Over a leaf fan's electric motor goes a hood that guides its cooling air, two a year. It stands on a flat roof with four 4.5 mm holes at x = −28 and 50, y = ±49 mm from the motor's axis, reached by screws from below. The motor is 72 mm across; it takes in air 13 mm above the roof, and a 70 mm fan on top, reaching 78 mm high, blows out 4.4 litres a second, about 20 K warmer. A speed controller 42 mm high stands in front, between x = 38 and 58, and wants the cool air first. Warm air must leave upward into an 18 mm wide duct in the carrying handle, between x = −54 and −15, and motor leads come in from the front 34 mm up. Leaves and dust surround it.

Cool and warm air share one hood here, so the main feature is a wall between them. A 2 mm baffle runs round the motor 54 mm above the roof, with a 73 mm hole that leaves 0.5 mm round the can. Below it lie the intake and the controller; above it the warm air goes up, though some is drawn back through the gap round the can, which opens 114 mm² against about 700 mm² in the top.

Four slanted slots in each side, all below the baffle, let the air in. Together they open about 870 mm², so at most 4.4 litres a second enter, at about 5 m/s. In the top, an opening 18 mm wide meets the handle's duct.

A baffle inside a closed shell would be hard to mould or machine. Printed from PA12 powder it comes in one piece, with 2.5 mm walls, of which 1.3 mm is left under the sunk panels. Four bosses, 11 mm across, take tapping screws from below, so no screw shows. A 9 mm hole in front passes the leads. Each side has a raised and a sunk panel.

The model, in CadQuery:

```python
"""Motor hood. A baffle round the motor parts the cool air, which the vents let in, from the warm, which leaves through the top.
The z axis is the motor's, x points to the front, and z = 0 lies 38 mm below the roof on which the hood stands."""

import cadquery as cq

WIDTH = 510
SIDE = WIDTH / 2
PILOT = 3.3
PILOT_DEEP = 15
BOSS = 11
THIN = 2
ROOF = 38
HOOD = [(-97, 84), (-78, 111), (11, 146), (26, 142), (59, 116), (72, ROOF), (-56, ROOF), (-62, 68)]
HOOD_FACE = [(-76, 88), (-64, 106), (14, 139), (24, 136), (52, 113), (65, ROOF), (-46, ROOF), (-52, 74)]
HOOD_Y, HOOD_SCREWS = (34, 56), [(x, y) for x in (-28, 50) for y in (-49, 49)]
SHELL = 2.5
WEB_DUCT, WEB_DUCT_W = [(-58, 110), (-36, 164), (-11, 170), (-16, 126)], 18  # the warm air's way from the hood into the handle, in x and z, and its width
MOTOR_LEAD = (56, 0, 72)
CAN_D = 72
BAFFLE_Z = 92


def outline(points, y, inset=0):
    """A polygon in x and z at the given y, drawn in by inset."""
    wire = cq.Wire.makePolygon([cq.Vector(x, y, z) for x, z in points], close=True)
    return wire.offset2D(-inset, "intersection")[0] if inset else wire


def side_prism(points, y0, y1):
    """An outline in x and z, from y0 to y1."""
    return cq.Workplane("XZ", origin=(0, y1, 0)).polyline(points).close().extrude(y1 - y0)


def hood_form(inset):
    """The hood as a solid, or with an inset the room under it."""
    waist, face = HOOD_Y
    sides = [(HOOD_FACE, inset - face), (HOOD, -waist + 0.4 * inset), (HOOD, waist - 0.4 * inset), (HOOD_FACE, face - inset)]
    wires = [outline([(x, z - 2 * inset * (z == ROOF)) for x, z in points], y, inset) for points, y in sides]
    return cq.Workplane(obj=cq.Solid.makeLoft(wires, True))


face = HOOD_Y[1]
baffle = cq.Workplane("XY", origin=(0, 0, BAFFLE_Z)).circle(SIDE).circle((CAN_D + 1) / 2).extrude(THIN)
hood = hood_form(0).cut(hood_form(SHELL).cut(baffle))
hood = hood.cut(side_prism(WEB_DUCT, -WEB_DUCT_W / 2, WEB_DUCT_W / 2))

for s in (-1, 1):
    skin = (0, -s * face, 0)
    raised = cq.Workplane("XZ", origin=skin).polyline([(-40, 43), (57, 43), (37, 96), (-44, 81)]).close().extrude(2.5 * s, taper=40)  # raised panel
    sunk = cq.Workplane("XZ", origin=skin).polyline([(-50, 99), (14, 129), (38, 107)]).close().extrude(-1.2 * s, taper=45)  # sunk panel
    hood = hood.union(raised).cut(sunk)
    for k in range(4):  # vents
        vent = [(-8 + 9 * k, 81 + 1.5 * k), (-4 + 9 * k, 82 + 1.5 * k), (8 + 9 * k, 58), (4 + 9 * k, 58)]
        hood = hood.cut(side_prism(vent, *sorted((s * (6 - face), s * (-4 - face)))))

screws = cq.Workplane("XY", origin=(0, 0, ROOF)).pushPoints(HOOD_SCREWS)
hood = hood.union(screws.circle(BOSS / 2).extrude(PILOT_DEEP + 2))
hood = hood.cut(screws.circle(PILOT / 2).extrude(PILOT_DEEP))
hood = hood.cut(cq.Workplane("YZ", origin=MOTOR_LEAD).circle(9 / 2).extrude(25))

result = hood
```
